Design the lower half of a pair of tailor's scissors. It slides under the cloth, swings on the pivot and carries the thumb handle.

Take the pivot as origin, tip towards -X, edge and handle towards +Y, and the inner face as z = 0 with the body on +z.

- **Pivot:** a fixed 6.15 mm journal reaches from outside down to z = 0.8. The blade must turn on it and rock up to 0.6 degrees. A sprung washer, 14 mm across, presses on the outer face with 80 N.
- **Opposing blade:** its edge, closed, passes (-131, -0.6), (-73, -6) and (-12, -9). Its inner face is flat from x = 8.5 back and 0.25 mm hollow ahead. The edges must meet only where they cross. Its back lies 9 mm above the pivot, and must be cleared to 60 degrees of opening, as far as a hand opens them.
- **Handle:** plastic, centred on z = 0, round a thumb opening from (48.5, 41.5) to (96.5, 46.5).
- **Load:** 250 N downwards, up to x = 96, without lasting bend.
- **Surroundings:** steam and damp; the edge is reground.
- **Volume:** 200,000 a year.

The thumb sits well above the blade, so the shank climbs at roughly 40 degrees from behind the pivot. Stamping gives that bent outline in one stroke, from 3.2 mm stainless 420 strip that is then hardened and ground.

The shank is about 12.4 mm wide at its narrowest. With the load 79 mm away, stress is 250 x 79 / (3.1 x 12.4² / 6) = 250 MPa, far below yield.

The bore is ground to 6.2 mm after hardening. Its 0.05 mm of play over about 2.1 mm of journal allows more than the 0.6 degrees of rock.

The inner face is hollowed 0.25 mm from near the tip to x = 8.5, leaving a flat ride behind. The wide bevel runs out about 10 mm ahead of the pivot, clear of the washer.

An offset 30 mm from the pivot centres the handle's core on z = 0, and is far enough back for the other blade to swing past. Four lands on the core's upper rim locate it for moulding.

The model, in CadQuery:

```python
"""Thumb blade."""

import math
import cadquery as cq

LENGTH = 260
STRIP, FACE_STOCK = 3.2, 0.1
BLADE = STRIP - FACE_STOCK
EDGE = [(-131, 0.6), (-73, 6), (-12, 9)]    # the cutting edge, an arc from tip to heel; the finger blade's edge and bevels are the same
EDGE_STOCK, EDGE_END, BEVEL_END, TIP_RADIUS = 0.5, -15.5, -12.5, 0.9
EDGE_ANGLE, BEVEL_ANGLE = 55, 24
EDGE_LAND, HEEL_STEP = 0.5, 0.2    # the wide bevel's height at the edge, and its step up to the unsharpened heel
BOW, BOW_FROM, BOW_FULL, RELIEF_ANGLE = 0.25, -130, -75, 0.7    # the hollow's depth on y = 0, where it starts and where it is full
RIDE, RIDE_RAMP, HOLLOW_REACH = 8.5, 3.5, 16    # where the flat ride begins, the hollow's run-out up to it, and its reach past both sides
HOLLOW = [(2 * BOW_FROM - BOW_FULL, -BOW), (BOW_FULL, BOW), (RIDE - RIDE_RAMP, BOW), (RIDE + RIDE_RAMP, -BOW)]
CRANK_ANGLE, CRANK_RADIUS = 10, 10
CRANK = BLADE - STRIP / 2       # brings the middle of the tang onto the plane of the inner face
RIDE_GAP = 1.5                  # from the end of the ground inner face to the crank
COVER, NOTCH_RADIUS = 1.5, 1    # plastic over the tang's edges, and the corners between its lands
LAND, LAND_PITCH, LAND_PROUD = 5.5, 11, 0.1
THUMB = dict(
    back=[(-131, -0.9), (-124.5, -2.4), (-115, -4), (-92, -6.4), (-55, -9.1), (-20, -10.4), (-6, -10.8), (0, -11), (3, -10.9),
          (6, -10), (8.5, -7), (11, -2.7), (18, 6.2), (26.5, 13), (41, 19.5), (54.5, 23), (67, 24.9)],
    neck=[(-7, 9.7), (-1, 11), (12, 18), (26, 29.3), (35.5, 39.7), (42.4, 48.1)],
    crank=(30, 38), lands=(100.5, 4), covered=15,
    rows=[(67, 25, 67, 35.5, 6, 2), (70.5, 25.5, 71, 36.7, 6, 2), (77, 26.5, 76.5, 38, 6, 2),
          (88.5, 28.2, 82, 38.5, 6, 2.5), (102, 30.3, 88, 38.2, 6, 3), (111.5, 33, 92.5, 38.5, 5.5, 3),
          (116, 36, 94.5, 39.5, 5, 2.5), (115.5, 41, 96, 42, 5, 2), (111, 48, 96.5, 46.5, 5, 2),
          (103.5, 57, 94, 53, 5.5, 2), (94, 63.5, 89, 57.5, 5.5, 2), (81.5, 66.3, 82, 59, 5.5, 2),
          (71, 65.5, 74.5, 58.5, 5.5, 2), (59.5, 61.5, 64.5, 55.5, 5.5, 2), (49.5, 55, 55, 50, 5.5, 2),
          (42.5, 48, 50, 45, 5.5, 2), (40, 42, 48.5, 41.5, 5.5, 2.5), (40.5, 36, 49, 38, 5.5, 2.5),
          (44.5, 30.5, 52, 34.5, 5.5, 2.5), (51, 27.5, 56, 33, 6, 2.5), (58.5, 26.7, 60.5, 33.5, 6, 2),
          (63.5, 26.7, 64, 34.5, 6, 2), (65.5, 25.5, 65.5, 35, 6, 2)])
BORE = 6.2
MOUTH = 6.6
X, Z = cq.Vector(1, 0, 0), cq.Vector(0, 0, 1)

BEVELS = [(BEVEL_END, EDGE_LAND + HEEL_STEP, BEVEL_ANGLE), (EDGE_END, EDGE_LAND, BEVEL_ANGLE), (EDGE_END, 0, EDGE_ANGLE)]


def stations(rows):
    """The curve parameter of each row round the loop, and of the return to the first."""
    middles = [((r[0] + r[2]) / 2, (r[1] + r[3]) / 2) for r in [*rows, rows[0]]]
    along = [0.0]
    for a, b in zip(middles, middles[1:]):
        along.append(along[-1] + math.dist(a, b))
    return along


def contour(rows, points):
    """A closed curve round the loop, through one point for each row."""
    return cq.Edge.makeSpline([cq.Vector(p) for p in points], periodic=True, parameters=stations(rows))


def beside(curve, rows, points, gap):
    """Points of a curve, moved to its left by the gap."""
    return [cq.Vector(p) + Z.cross(curve.tangentAt(t, mode="parameter")) * gap for p, t in zip(points, stations(rows))]


def rounding(curve, radius, corner, away, side):
    """Where a corner's arc leaves the curve, and the arc from there to the straight line through the corner.

    The arc's centre lies away from the line, and to the left (side 1) or the right (side -1) of the curve.
    """
    at = min((i / 100 for i in range(101)), key=lambda s: (curve.positionAt(s) - corner).Length)
    for _ in range(12):
        heading = curve.tangentAt(at)
        centre = curve.positionAt(at) + Z.cross(heading) * (side * radius)
        at += (radius - (centre - corner).dot(away)) / heading.dot(away) / curve.Length()
    start, end = curve.positionAt(at), centre - away * radius
    middle = centre + (start + end - centre * 2).normalized() * radius
    return at, cq.Edge.makeThreePointArc(start, middle, end)


def piece(curve, start, end):
    """The part of a curve between two fractions of its length."""
    return curve.trim(curve.paramAt(start), curve.paramAt(end))


def plan(half):
    """A blade as it is blanked: blade, shank and loop tang, with the lands that locate it in the mould."""
    rows, (first, count) = half["rows"], half["lands"]
    outer, inner = [r[:2] for r in rows], [r[2:4] for r in rows]
    rim, opening = contour(rows, outer), contour(rows, inner)

    edge = cq.Edge.makeThreePointArc(*[cq.Vector(x, y + EDGE_STOCK, 0) for x, y in EDGE])
    back = cq.Edge.makeSpline([cq.Vector(p) for p in half["back"]])
    neck = cq.Edge.makeSpline([edge.endPoint(), *[cq.Vector(p) for p in half["neck"]]])
    tang = cq.Edge.makeSpline(beside(rim, rows, outer[:half["covered"] + 1], COVER))

    # the blade, with its rounded tip
    edge_from, edge_tip = rounding(edge, TIP_RADIUS, edge.startPoint(), X, -1)
    back_from, back_tip = rounding(back, TIP_RADIUS, back.startPoint(), X, 1)
    outline = [
        piece(edge, edge_from, 1.0),
        edge_tip,
        cq.Edge.makeLine(edge_tip.endPoint(), back_tip.endPoint()),
        back_tip,
        piece(back, back_from, 1.0),
        neck,
    ]

    # the sides of the notches between the lands: an outer corner, and the direction into the notch
    sides = [(back.endPoint(), (tang.startPoint() - back.endPoint()).cross(Z).normalized())]
    for k in range(count):
        at = (first + k * LAND_PITCH) / rim.Length()
        heading = rim.tangentAt(at)
        middle = rim.positionAt(at) - Z.cross(heading) * LAND_PROUD
        before, after = middle - heading * (LAND / 2), middle + heading * (LAND / 2)
        sides += [(before, heading * -1), (after, heading)]
        outline.append(cq.Edge.makeLine(before, after))
    sides.append((neck.endPoint(), Z.cross(tang.endPoint() - neck.endPoint()).normalized()))

    for (a, ahead), (b, behind) in zip(sides[::2], sides[1::2]):
        start, arc_a = rounding(tang, NOTCH_RADIUS, a, ahead, -1)
        end, arc_b = rounding(tang, NOTCH_RADIUS, b, behind, -1)
        outline += [
            cq.Edge.makeLine(a, arc_a.endPoint()),
            arc_a,
            piece(tang, start, end),
            arc_b,
            cq.Edge.makeLine(arc_b.endPoint(), b),
        ]

    window = contour(rows, beside(opening, rows, inner, -COVER))
    return [cq.Wire.assembleEdges(outline), cq.Wire.assembleEdges([window])]


def side(half):
    """From the side: the ground inner face, and the crank."""
    start, heading = half["crank"]
    end = start + CRANK / math.tan(math.radians(CRANK_ANGLE))
    lag = STRIP / 2 * math.tan(math.radians(CRANK_ANGLE / 2))
    body = (
        cq.Workplane("XZ", origin=(0, LENGTH, 0))
        .polyline([(-LENGTH, 0), (start - RIDE_GAP, 0), (start - RIDE_GAP, -FACE_STOCK), (start - lag, -FACE_STOCK),
                   (end - lag, -STRIP / 2), (LENGTH, -STRIP / 2), (LENGTH, STRIP / 2), (end + lag, STRIP / 2),
                   (start + lag, BLADE), (-LENGTH, BLADE)])
        .close()
        .extrude(2 * LENGTH)
    )
    for x, z, radius in [(start - lag, -FACE_STOCK, CRANK_RADIUS), (end - lag, -STRIP / 2, CRANK_RADIUS + STRIP),
                         (end + lag, STRIP / 2, CRANK_RADIUS), (start + lag, BLADE, CRANK_RADIUS + STRIP)]:
        body = body.edges(cq.selectors.NearestToPointSelector((x, 0, z))).fillet(radius)
    return body.rotate((0, 0, 0), (0, 0, 1), heading)


def blade(half, hole):
    part = cq.Workplane("XY").add(plan(half)).toPending().extrude(2 * STRIP).translate((0, 0, -STRIP))
    part = part.intersect(side(half))

    # the bevels turn about the centre of the cutting edge's arc, from the heel to beyond the tip
    edge = cq.Edge.makeThreePointArc(*[cq.Vector(x, y, 0) for x, y in EDGE])
    centre, radius = edge.arcCenter(), edge.radius()
    tip = math.asin((EDGE[0][0] - 3 - centre.x) / radius)
    for stop, z, angle in BEVELS:
        slope = math.tan(math.radians(angle))
        turn = math.asin((stop - centre.x) / radius)
        heel = cq.Vector(math.cos(turn), -math.sin(turn), 0)
        plane = cq.Plane((stop, centre.y + radius * math.cos(turn), z), heel.cross(Z), heel * -1)
        corners = [(-2, -2 * slope), (STRIP / slope, STRIP), (-2, STRIP)]
        wheel = cq.Wire.makePolygon([plane.toWorldCoords(p) for p in corners], close=True)
        part = part.cut(
            cq.Workplane(plane).add(wheel).toPending()
            .revolve(math.degrees(turn - tip), (radius, 0, 0), (radius, 1, 0))
        )
        if stop == BEVEL_END:    # the wide bevel runs out at 45 degrees
            part = part.cut(cq.Solid.extrudeLinear(cq.Face.makeFromWires(wheel), (heel + Z) * (2 * BLADE)))

    hollow = (
        cq.Workplane("XZ", origin=(0, HOLLOW_REACH, 0))
        .polyline(HOLLOW).close()
        .extrude(2 * HOLLOW_REACH)
        .rotate((0, 0, 0), (1, 0, 0), -RELIEF_ANGLE)
    )
    part = part.cut(hollow)

    return (
        part.copyWorkplane(cq.Workplane("XY", origin=(0, 0, BLADE)))
        .pushPoints([(0, 0)])
        .cskHole(hole, MOUTH, 90)
    )


result = blade(THUMB, BORE)
```
